The switchgear of a crane carriage needs a housing on the right edge of its deck. Datum is the middle of that edge at the deck's top; the deck is 20 mm thick. Room outward is 245 to the side frame and 640 lengthwise between two beams; robot arms sweep past 30 above. Inside goes a mounting plate, 170 × 510 × 4, with devices up to 95 high on it, and 6 must stay free beneath. Six cables come through a 40 opening in the wall behind, 79 below the datum and 27 to the front. Sensor leads enter at both ends, the supply and bus plugs from below. The wall behind belongs to a tub under the deck, but stays with the housing when the tub comes off: two M4 join them, 37 below the datum and 158 to either side. An M5 earth stud stands out of the deck's edge, 13 below the datum and 190 to the rear, and must stand free of the housing. The housing's rear end takes an M5 earth stud of its own, and a stay for the trailing cable on two M3. The devices give off 60 W and may warm the air by 15 K. A clear lid closes the top. Clean room, 24 a year.

Stacked up, 2 of floor, 6 of air, a 4 plate and 95 of devices make 107. The box is 118 high, which leaves 11 under the lid, and its rim ends 4 above the deck, well below the arms. In plan, 190 × 544 takes the plate and stays inside the room given.

It is 2 mm aluminium 5052, cut by laser and folded, with its corners welded: no tool to pay for at 24 a year. Four M5 through the inner wall hang it on the deck's edge. Inward rims, 16 wide, carry the lid's nuts. The inner wall's rim is only 200 long, so that it stops short of the punch that folds the end walls.

A fan under the slotted floor draws 15 m³/h, which 60 W warms by 12 K. The air enters by 13 slots of 50 × 3 in each end wall, at about 1 m/s. A 50 hole passes the six cables, and a 32 hole at each end the sensor leads.

CAD program (CadQuery, mm):

```python
"""Control box.

The origin is the middle of its lower inner edge, 114 below the datum; x looks outward, y to the rear and z up.
Only BOX_Z and GROMMET_Z are heights over the machine's zero, which lies 282 below the datum.
"""

import cadquery as cq

CLEARANCE = {3: 3.4, 4: 4.5, 5: 5.5, 6: 6.6, 8: 9}
STANDOFF_D = {3: 4.2, 4: 7.1, 5: 7.1}
CLINCH_HOLE = {3: 4.2, 4: 5.4}

GROMMET_HOLE = 40
GROMMET_Y = -27
GROMMET_Z = 203
CORNER_GAP = 0.2  # between the walls of a folded box
BOX, BOX_T, BOX_Z = (190, 544, 118), 2, 168
BOX_END = BOX[1] / 2
BOX_SCREWS = [(y, 104) for y in (-110, 110, -250, 250)]
HEADER_SCREWS = [(y, 77) for y in (-158, 158)]
BOX_FAN_HOLES = 71.5
BOX_FAN_AT = (70, -30)
BOX_FAN_LEAD = (33, -46)
BOX_VENT = (50, 3)
BOX_VENTS = [(22 + 7 * k, 50) for k in range(13)]
BOX_RIM = 16
BOX_RIM_SCREW = 11
BOX_INNER_RIM = 200  # the inner wall's rim stops short of the punch that folds the end walls
BOX_LID_POINTS = [(x, s * (BOX_END - BOX_RIM_SCREW)) for x in (13, BOX[0] - 13) for s in (-1, 1)] + [(BOX_RIM_SCREW, y) for y in (-87, 87)]
CHASSIS_FEET = [(x, y) for x in (20, 170) for y in (-249, -30, 249)]
EARTH_D = 5
BOX_EARTH_AT = (56, 95)
DECK_EARTH_AT = (190, 101)
DECK_EARTH_HOLE = 12
INLETS = {"Power inlet": (20, (120, 232)), "Bus inlet": (16, (140, 190))}
ENTRY_D = 32
ENTRY_X = 150
ENTRY_Z = 79
STAY_SCREWS = [(BOX[0] - 20, z) for z in (12, 32)]
LEAD_BUSH_HOLE = 6


def block(xs, ys, zs):
    """A box between two levels on each axis."""
    return cq.Workplane("XY", origin=(xs[0], ys[0], zs[0])).box(
        xs[1] - xs[0], ys[1] - ys[0], zs[1] - zs[0], centered=False
    )


def make_control_box():
    (width, _, height), t = BOX, BOX_T
    inside, outside = t, 2 * t  # bend radii

    # floor and side walls
    ys = (-BOX_END + 2 * t, BOX_END - 2 * t)
    part = (
        block((0, width), ys, (0, height)).edges("|Y and <Z").fillet(outside)
        .cut(block((t, width - t), ys, (t, height)).edges("|Y and <Z").fillet(inside))
    )

    # rim of the inner wall
    half = BOX_INNER_RIM / 2
    part = part.cut(block((0, t), (-half - t, half + t), (height - 2 * t, height)))
    rim = (
        block((0, BOX_RIM), (-half, half), (height / 2, height))
        .edges("|Y and <X and >Z").fillet(outside)
        .cut(
            block((t, BOX_RIM), (-half, half), (height / 2, height - t))
            .edges("|Y and <X and >Z").fillet(inside)
        )
    )
    part = part.union(rim)

    # end walls with their rims
    xs = (2 * t, width - 2 * t)
    ends = (
        block(xs, (-BOX_END, BOX_END), (0, height)).edges("|X").fillet(outside)
        .cut(block(xs, (-BOX_END + t, BOX_END - t), (t, height - t)).edges("|X").fillet(inside))
        .cut(block(xs, (-BOX_END + BOX_RIM, BOX_END - BOX_RIM), (height - 2 * t, height)))
    )
    part = part.union(ends)

    # the walls run out to the corners
    for x in (0, width - t):
        part = part.union(block((x, x + t), (-BOX_END, BOX_END), (3 * t, height - 2 * t)))
    for y in (-BOX_END, BOX_END - t):
        part = part.union(
            block((t + CORNER_GAP, width - t - CORNER_GAP), (y, y + t), (3 * t, height - 3 * t))
        )

    # inner wall
    wall = cq.Workplane("YZ")
    for diameter, spots in (
        (GROMMET_HOLE + 10, [(GROMMET_Y, GROMMET_Z - BOX_Z)]),
        (DECK_EARTH_HOLE, [DECK_EARTH_AT]),
        (CLEARANCE[5], BOX_SCREWS),
        (CLEARANCE[4], HEADER_SCREWS),
    ):
        part = part.cut(wall.pushPoints(spots).circle(diameter / 2).extrude(t))

    # both end walls
    middle = cq.Workplane("XZ")
    part = part.cut(middle.pushPoints([(ENTRY_X, ENTRY_Z)]).circle(ENTRY_D / 2).extrude(BOX_END, both=True))
    part = part.cut(middle.pushPoints(BOX_VENTS).slot2D(*BOX_VENT, angle=90).extrude(BOX_END, both=True))

    # earth and stay, in one end wall
    end = cq.Workplane("XZ", origin=(0, BOX_END, 0))
    part = part.cut(end.pushPoints([BOX_EARTH_AT]).circle(EARTH_D / 2).extrude(t))
    part = part.cut(end.pushPoints(STAY_SCREWS).circle(CLINCH_HOLE[3] / 2).extrude(t))

    # floor
    floor = cq.Workplane("XY")
    fan_x, fan_y = BOX_FAN_AT
    fan_screws = [
        (fan_x + i * BOX_FAN_HOLES / 2, fan_y + j * BOX_FAN_HOLES / 2) for i in (-1, 1) for j in (-1, 1)
    ]
    for diameter, spots in (
        (STANDOFF_D[4], CHASSIS_FEET),
        *((thread + 0.3, [at]) for thread, at in INLETS.values()),
        (LEAD_BUSH_HOLE, [BOX_FAN_LEAD]),
        (CLINCH_HOLE[4], fan_screws),
    ):
        part = part.cut(floor.pushPoints(spots).circle(diameter / 2).extrude(t))
    fan_slots = [(fan_x + 9 * k, fan_y) for k in range(-3, 4)]
    part = part.cut(floor.pushPoints(fan_slots).slot2D(56, 6, angle=90).extrude(t))

    # lid screws, in the rims
    top = cq.Workplane("XY", origin=(0, 0, height - t))
    return part.cut(top.pushPoints(BOX_LID_POINTS).circle(CLINCH_HOLE[3] / 2).extrude(t))


result = make_control_box()
```
